- Top flange of a small load-carrying robot's welded steel hull. It frames the service opening and carries the load bed. 300 a year, outdoors.
- Datum: midway between the four wheels, x forward, y left.
- Hull sides: outer faces at y ±255. End walls meet the flange at x 483 and -497.
- Lid: 894 x 492, centred on the datum, sealed all round. Its 34 M5 screws enter closed inserts with 7 mm bodies: at y ±236 every 80 from x -360 to 360; at x ±436 every 80 from y -160 to 160; and at (±413, ±213).
- Bed: eight M8 bolts at y ±266, x 444, 186, -186 and -449, into threaded blocks 22 square under the flange. Each bolt holds a foot of the bed, 52 along x by 32, with its middle at x 455, 175, -175 or -460. Bed and payload weigh 168 kg.
- A 260 x 400 battery must pass through.
- A 6 mm hex key must reach upright screws at y ±219 and ±233: x 293 and -337 on the left, 337 and -293 on the right.

The lid needs one flat, unbroken sealing face, so the flange is a single laser-cut sheet of 2 mm S235 and not four strips with welds across the seal.

The opening is 850 x 450 with cut corners. That lets the battery through and leaves a land 21 mm wide under the lid's sides and 22 at its ends, with the screws near its middle.

The outer row of upright screws, at y 233, would lie hidden under the flange. Four notches 8 mm wide run out to y 237 and let the key down. The lid still covers 9 mm beyond them.

The bed's bolts stand 11 mm outside the hull's sides, so the sheet grows ears there, 52 mm wide and reaching y ±284. Each ear carries 168 x 9.81 / 8 = 206 N at rest, and the threaded block backs the ear. Elsewhere the edge stands 3 mm past the sides, as a ledge for the weld.

The model, in CadQuery:

```python
"""Hull top. The hatch flange; its ears carry the bed."""

import cadquery as cq

WHEELBASE = 630
AXLE_X = WHEELBASE / 2
STATIONS = {"front left": (1, 1), "front right": (1, -1), "rear right": (-1, -1), "rear left": (-1, 1)}
CLEAR = {3: 3.4, 4: 4.5, 5: 5.5, 6: 6.6, 8: 9}  # clearance holes, ISO 273 medium
RIVET_NUT_D = {5: 7, 6: 9}
SHEET = 2
HULL_Y = 255
NOSE_X = 483
TAIL_X = -497
TOP_LIP = 3
HATCH = (850, 450)
HATCH_CORNER = 40
LID_SCREWS = [*((x, s * 236) for x in range(-360, 361, 80) for s in (-1, 1)), *((s * 436, y) for y in range(-160, 161, 80) for s in (-1, 1)),
              *((sx * 413, sy * 213) for sx, sy in STATIONS.values())]
PINCH_X = 22
FRONT_X = 470
REAR_X = -475
CROSS_X = 160
FOOT, FOOT_Y, FOOT_REACH, FOOT_MIDDLE = (52, 32), 266, 26, 15
BEARERS = [(FRONT_X, -1), (CROSS_X, 1), (-CROSS_X, -1), (REAR_X, 1)]  # x of each of the bed's cross tubes, and the way its feet point along x


def cut_corners(size, corner):
    return cq.Workplane("XY").rect(*size).extrude(SHEET).edges("|Z").chamfer(corner)


BED_BOLTS = [(x + way * FOOT_REACH, s * FOOT_Y) for x, way in BEARERS for s in (-1, 1)]


def hatch():
    """The opening, notched for the hex key to the upright screws."""
    notches = (
        cq.Workplane("XY")
        .pushPoints([(sx * AXLE_X - sy * PINCH_X, sy * HATCH[1] / 2) for sx, sy in STATIONS.values()])
        .slot2D(24, 8, 90)
        .extrude(SHEET)
    )
    return cut_corners(HATCH, HATCH_CORNER).union(notches)


ears = (
    cq.Workplane("XY")
    .pushPoints([(x + way * FOOT_MIDDLE, 0) for x, way in BEARERS])
    .rect(FOOT[0], 2 * FOOT_Y + FOOT[1] + 4)
    .extrude(SHEET)
    .edges("|Z")
    .fillet(4)
)

top = (
    cq.Workplane("XY")
    .center((NOSE_X + TAIL_X) / 2, 0)
    .rect(NOSE_X - TAIL_X, 2 * (HULL_Y + TOP_LIP))
    .extrude(SHEET)
    .union(ears)
    .cut(hatch())
    .faces(">Z")
    .workplane(origin=(0, 0, SHEET))
    .pushPoints(LID_SCREWS)
    .hole(RIVET_NUT_D[5])
    .faces(">Z")
    .workplane(origin=(0, 0, SHEET))
    .pushPoints(BED_BOLTS)
    .hole(CLEAR[8])
)

result = top
```
